At each end of its stroke, a robot's 16 mm lifting shaft would strike steel on steel if it overran slowly, and this part lies between. It slips over the shaft and is glued to a steel face that travels with the shaft, Ø23.5 at the lower end and, facing down, Ø30 at the upper; what it meets is a flat ring face, 16.2 mm inside and at least 30 mm outside. Each end has 3 mm of length for it, there is grease about, the drive can press with 250 N, to which a 5 kg payload adds 50 N at the upper end, and the yearly need is 1,200.

A flat rubber ring is enough, die-cut from 3 mm sheet, which fills the length given. NBR is chosen because it stands grease.

The outside is Ø23, so it stays within the smaller of its two seats and the same ring serves both ends. The 16.5 mm hole leaves 0.25 mm round the shaft, so the ring slips on easily; once glued, it travels with the shaft and cannot drag on it.

The face is π/4 × (23² − 16.5²) = 202 mm², and at the upper end 250 + 50 = 300 N press on it with 1.5 MPa, which soft rubber carries. A ring this thin cannot take the energy of a full-speed crash. It is there for slow overruns and for setting up, and the steel behind it must hold the rest.

The part in CadQuery (millimetres):

```python
"""Bumper."""

import cadquery as cq

BUMPER_D, BUMPER_BORE, BUMPER_T = 23, 16.5, 3

outside = BUMPER_D
bore = BUMPER_BORE
thickness = BUMPER_T

ring = cq.Workplane("XY").circle(outside / 2).circle(bore / 2).extrude(thickness)

result = ring
```
